We need the hollow output shaft of a robot's last axis. A pinion drives it, a tool flange bolts to its front, and the torch cable runs through it in a plastic liner.

Zero is the rear face of its crossed-roller bearing, positive toward the tool.
- Bearing: 60 bore, 0 to 8. The tool flange enters the same ring from the front, to 5.1, and clamps it with M3 screws on a 54 mm circle.
- A fixed keeper ring, 71 inside, lies from −3 to 0.
- Pinion: module 1, 17 teeth, 52 mm off the axis, −16.5 to −5. The ratio is 17:87.
- Housing: 92 bore round the gear, from −20 forward. A 50 × 62 × 5 lip seal sits at −25.5 to −20.5; the shaft may reach back to −40.
- Liner: 43.8 outside, with a 46.8 × 2 collar in front.

Torque 8 N m, 11 at peak, at 58 rpm, in grease. Backlash must stay near 0.04 mm. We can't quench. 300 a year.

Without a quench, the teeth need another way to a hard skin. The shaft is turned from thick 42CrMo4 tube that is already tempered, hobbed, and its teeth are nitrided, which hardly moves them. Bearing seat and seal track are ground last, true to the teeth.

At 8 N m the tooth force is 8 / 0.0435 = 184 N. On 10 mm of face that gives about 540 MPa on the flanks before load factors, which the nitrided skin is there to bear.

From the rear: a 50 mm sleeve for the seal, 38 mm behind zero; the 87 teeth, 89 across; a 65 mm collar that passes the keeper ring and stops the bearing; and a 59.99 seat only 5 mm long. It ends inside the ring, so the flange can clamp it.

The sleeve goes in from the front, against the seal's lip. With only a 0.3 mm chamfer its end would be 49.4 mm across, wider than the free lip, and would fold or cut it. So that end tapers from 50 down to 46.5 mm over its last 5 mm, with rounded edges. The taper stops 7.5 mm behind the seal, whose lip runs on the full 50.

The bore is 44, widened to 47 in front for the liner's collar. Eight M3 threads fit in the wall that is left.

The model, in FreeCAD:

```python
"""Gear shaft, along x, with the tool toward +x. The brief's zero, the bearing's rear face, lies at x = 116."""

import math
import FreeCAD as App
import Part
from FreeCAD import Vector

HAND = 140  # the tool face, from the program's origin
PITCH = {3: 0.5, 4: 0.7, 5: 0.8, 6: 1, 8: 1.25, 10: 1.5, 12: 1.75, 14: 2}


def polar(r, angle):
    return r * math.cos(math.radians(angle)), r * math.sin(math.radians(angle))


def bolt_circle(d, count, start=0):
    return tuple(polar(d / 2, start + k * 360 / count) for k in range(count))


def turned(profile):
    """A profile of (diameter, level) or (diameter, level, radius) revolved about x."""
    points = [Vector(c[1], 0, c[0] / 2) for c in profile]
    corners = []
    for k, p in enumerate(points):
        if len(profile[k]) == 2:
            corners.append((p,))
            continue
        r = profile[k][2]
        a = (p - points[k - 1]).normalize()
        b = (points[(k + 1) % len(points)] - p).normalize()
        turn = a.getAngle(b)
        reach = r * math.tan(turn / 2)
        middle = p + (b - a).normalize() * (r / math.cos(turn / 2) - r)
        corners.append((p - a * reach, middle, p + b * reach))
    edges = []
    for k, corner in enumerate(corners):
        edges.append(Part.LineSegment(corners[k - 1][-1], corner[0]).toShape())
        if len(corner) == 3:
            edges.append(Part.Arc(*corner).toShape())
    return Part.Face(Part.Wire(edges)).revolve(Vector(0, 0, 0), Vector(1, 0, 0), 360)


def steps(start, *lands, edge, inside=False):
    """One side of a turned profile: lands (diameter, end level) from the start level on, their free edges chamfered."""
    out, level, side = [], start, -1 if inside else 1
    for k, (d, end) in enumerate(lands):
        way = math.copysign(edge, end - level)
        drop = [side * (d - lands[j][0]) if 0 <= j < len(lands) else math.inf for j in (k - 1, k + 1)]
        foot = [d - side * (2 * edge if h > 2 * edge + 0.9 else h) for h in drop]  # a low step is all lead-in
        out += [(foot[0], level), (d, level + way)] if drop[0] > 0 else [(d, level)]
        out += [(d, end - way), (foot[1], end)] if drop[1] > 0 else [(d, end)]
        level = end
    return out


def tapped(points, level, size, thread):
    """Tapped holes from a level toward -x, each with its drill's point."""
    pitch = PITCH[size]
    drill = round(size - pitch + 0.01, 1)
    bottom = level - thread - 2 * pitch
    point = drill / 2 / math.tan(math.radians(59))
    tool = turned([(0, bottom - point), (drill, bottom), (drill, level - thread),
                   (size, level - thread), (size, level), (0, level)])
    return [tool.translated(Vector(0, y, z)) for y, z in points]


RA6008 = (60, 76, 8)
REAR_SEAL = (50, 62, 5)
WRIST_BACK = 78
MODULE = 1
GEAR_TEETH = 87
BACKLASH = 0.02  # off each spur gear: they are hobbed in steel tempered to 30 HRC and then nitrided, so no quench moves their teeth; the mesh is set at assembly, by shifting the housing of this shaft's bearing toward the pinion


def flank(teeth, r, backlash):
    """Half the angle of an involute tooth at radius r."""
    pressure = math.radians(20)
    base, involute = MODULE * teeth / 2 * math.cos(pressure), lambda a: math.tan(a) - a
    return math.degrees((math.pi / 2 - backlash / MODULE) / teeth + involute(pressure) - involute(math.acos(min(base / r, 1))))


def tooth_gaps(teeth, a, b):
    """Involute gaps about x, with a tooth on +y."""
    pitch, half = MODULE * teeth / 2, 180 / teeth
    radii = [pitch + MODULE * k for k in (-1.25, -0.6, 0, 0.6, 1.35)]
    sides = [[Vector(a, *polar(r, half + side * (half - flank(teeth, r, BACKLASH)))) for r in radii] for side in (1, -1)]
    curves = []
    for points in sides:
        curve = Part.BSplineCurve()
        curve.interpolate(points)
        curves.append(curve.toShape())
    outline = Part.Wire([
        curves[0],
        Part.LineSegment(sides[0][-1], sides[1][-1]).toShape(),
        curves[1],
        Part.LineSegment(sides[1][0], sides[0][0]).toShape(),
    ])
    gap = Part.Face(outline).extrude(Vector(b - a, 0, 0))
    return [gap.rotated(Vector(0, 0, 0), Vector(1, 0, 0), k * 360 / teeth) for k in range(teeth)]


GEAR_BAND = (100, 110)
J6_BEARING = 116  # its rear face
FLANGE_BORE = 44
FLANGE_BOLTS = bolt_circle(54, 8, 22.5)
BOLT_HEAD = HAND - 3.5
BOLT_FACE = J6_BEARING + 5
BOLT_SIZE = 3
BOLT_LENGTH = 20
LINER_COLLAR = (47, BOLT_FACE - 2)
SEAL_TAPER = [(46.5, WRIST_BACK, 0.5), (REAR_SEAL[0], WRIST_BACK + 5, 2)]  # it opens the seal's lip, and replaces the first two corners, the rear chamfer

outside = SEAL_TAPER + steps(WRIST_BACK, (REAR_SEAL[0], GEAR_BAND[0]), (MODULE * (GEAR_TEETH + 2), GEAR_BAND[1]),
                             (65, J6_BEARING), (RA6008[0] - 0.01, BOLT_FACE), edge=0.3)[2:]
bore = steps(WRIST_BACK, (FLANGE_BORE, LINER_COLLAR[1]), (LINER_COLLAR[0], BOLT_FACE), inside=True, edge=0.3)

shaft = turned(outside + bore[::-1])
shaft = shaft.cut(Part.makeCompound(tooth_gaps(GEAR_TEETH, *GEAR_BAND)))

thread = math.ceil(BOLT_LENGTH - abs(BOLT_FACE - BOLT_HEAD) + 1.5 * PITCH[BOLT_SIZE])
shaft = shaft.cut(Part.makeCompound(tapped(FLANGE_BOLTS, BOLT_FACE, BOLT_SIZE, thread)))

result = shaft
Part.show(result)
```
